Inside a palletizer's folded steel column, 484 mm wide and 2780 mm tall, an upright wall carries the lift's two guide rails. From the column's foot and centre line, the rails run 187 mm to each side on 8 mm pads, with M8 screws every 80 mm from 70 to 2710 mm up. The guide blocks push and pull with about 3.4 kN each. Two return sprockets, 254 mm across, stand through the wall 118 mm to each side; their axis is 187 mm up and 96 mm behind the wall's front. M18 end sensors look forward on the centre line at 89 and 2679 mm. Cables climb behind the wall and must come forward near 1500 mm. The column's cap is screwed down on the top edge at 90 and 165 mm to each side. One per machine, twelve a year.

One laser-cut plate does this, in S235 so that it welds to the column along both edges and closes it into a box. At 15 mm it gives the rails' M8 screws nearly two diameters of thread without nuts, and it still takes four M8 threads in its top edge for the cap. The rails' pads are milled after welding, so the wall itself needs no machined face.

Two openings at the foot, 135 mm wide and 320 mm high, let the sprockets through. The 40 mm leg between them stays because the lower end sensor screws into it, with 11 mm of steel on each side of its thread. Three windows of 290 by 400 mm follow higher up. The middle one, from 1440 to 1840 mm, brings the cables forward, and each saves about 14 kg. Small M5 and M6 threads hold cable clamps, the energy chain's bracket and the earth leads.

The part in FreeCAD (millimetres):

```python
"""Rail wall, laid flat: x runs across from the column's centre line, y up from its foot, and the front is at z = 0."""

import math
import FreeCAD as App
import Part
from FreeCAD import Vector


def sin(angle):
    return math.sin(math.radians(angle))


def cos(angle):
    return math.cos(math.radians(angle))


PITCH = {4: 0.7, 5: 0.8, 6: 1, 8: 1.25, 10: 1.5, 12: 1.75, 16: 2, 18: 1, 20: 2.5, 32: 1.5}  # M18 and M32 are fine, for sensors and couplings
RUN_OUT = 3  # pitches drilled beyond a blind thread
SEAT_CUT = 2
BASE_TOP = 580
FOOT_T = 20
DRUM_H = 355
DRUM_Z = BASE_TOP + FOOT_T
DECK_T, DECK_Z = 25, DRUM_Z + DRUM_H
RING_Z = DECK_Z + DECK_T - SEAT_CUT
RING_H = 40
RING_STEP = 5
FLANGE_T, FLANGE_Z = 20, RING_Z + RING_H + RING_STEP - SEAT_CUT
COLUMN_Y = 250
COLUMN_T = 8
COLUMN_L = 2780
COLUMN_Z = FLANGE_Z + FLANGE_T
COLUMN_IN = COLUMN_Y - COLUMN_T
WALL_T = 15
WALL_DOOR = (135, 320)
WALL_LEG = 40
WALL_WINDOWS = (780, 1640, 2300)
RAIL_Y = 187
RAIL_PITCH = 80
RAIL_PAD_HOLES = [RAIL_PITCH * k for k in range(-8, 9)]
RAIL_PAD_L = RAIL_PITCH * len(RAIL_PAD_HOLES)  # two lengths to a rail: the column is longer than the gantry mill's table, and is moved along once
RAIL_PADS = (-RAIL_PAD_L / 2, RAIL_PAD_L / 2)
RAIL_HOLES = [pad + x for pad in RAIL_PADS for x in RAIL_PAD_HOLES]
CAP_SCREW_YS = (-165, -90, 90, 165)
WALL_EARTHS = [(0, 1330), (-75, 2400)]
LIFT_DOWN, LIFT_UP = 340, 1760
BACK_Z = 1410
BACK_H = 610
END_ZONE = 60
END_SENSOR_ZS = (BACK_Z - LIFT_DOWN + END_ZONE, BACK_Z + BACK_H + LIFT_UP - END_ZONE)
CLAMP_SCREWS = (-34, 34)
RISER_CLAMPS, HOIST_CLAMPS = [(0, 2150), (0, 2400)], [(115, z) for z in (2150, 3000, 3620)]
LOOP_R = 75
LOOP_FIXED_Z = 2430
BRACKET_SCREWS = [(-24, 10), (-24, 30)]
Y = Vector(0, 1, 0)
OVER = 1  # the through cutters stand out this far on both sides


def round_holes(d, points):
    return [Part.makeCylinder(d / 2, WALL_T + 2 * OVER, Vector(x, y, -OVER)) for x, y in points]


def window(w, h, r, *points):
    cutters = []
    for x, y in points:
        box = Part.makeBox(w, h, WALL_T + 2 * OVER, Vector(x - w / 2, y - h / 2, -OVER))
        corners = [e for e in box.Edges if e.BoundBox.ZLength > WALL_T]
        cutters.append(box.makeFillet(r, corners))
    return cutters


def drilled(d, depth, places):
    """Holes down along -y from each place; at a thread's size they are tapped."""
    return [Part.makeCylinder(d / 2, depth, place, -Y) for place in places]


def tapped_blind(d, depth, places):
    core, full = round(d - PITCH[d], 1), depth + RUN_OUT * PITCH[d]
    tips = [Part.makeCone(core / 2, 0, core / 2 * cos(59) / sin(59), place - Y * full, -Y) for place in places]
    return drilled(d, depth, places) + drilled(core, full, places) + tips


wall = Part.makeBox(2 * COLUMN_IN, COLUMN_L, WALL_T, Vector(-COLUMN_IN, 0, 0))

cutters = window(WALL_DOOR[0], 2 * WALL_DOOR[1], 20, *[(side * (WALL_LEG + WALL_DOOR[0]) / 2, 0) for side in (-1, 1)])
cutters += window(290, 400, 30, *[(0, z) for z in WALL_WINDOWS])
cutters += round_holes(8, [(y, COLUMN_L / 2 + z) for y in (-RAIL_Y, RAIL_Y) for z in RAIL_HOLES])
cutters += round_holes(5, [(y + a, z - COLUMN_Z) for y, z in RISER_CLAMPS + HOIST_CLAMPS for a in CLAMP_SCREWS])
cutters += round_holes(5, [(-LOOP_R - y, LOOP_FIXED_Z + z - COLUMN_Z) for y, z in BRACKET_SCREWS])
cutters += round_holes(6, [(y, z - COLUMN_Z) for y, z in WALL_EARTHS])
cutters += round_holes(18, [(0, z - COLUMN_Z) for z in END_SENSOR_ZS])
cutters += tapped_blind(8, 20, [Vector(y, COLUMN_L, WALL_T / 2) for y in CAP_SCREW_YS])

result = wall.cut(cutters)
Part.show(result)
```
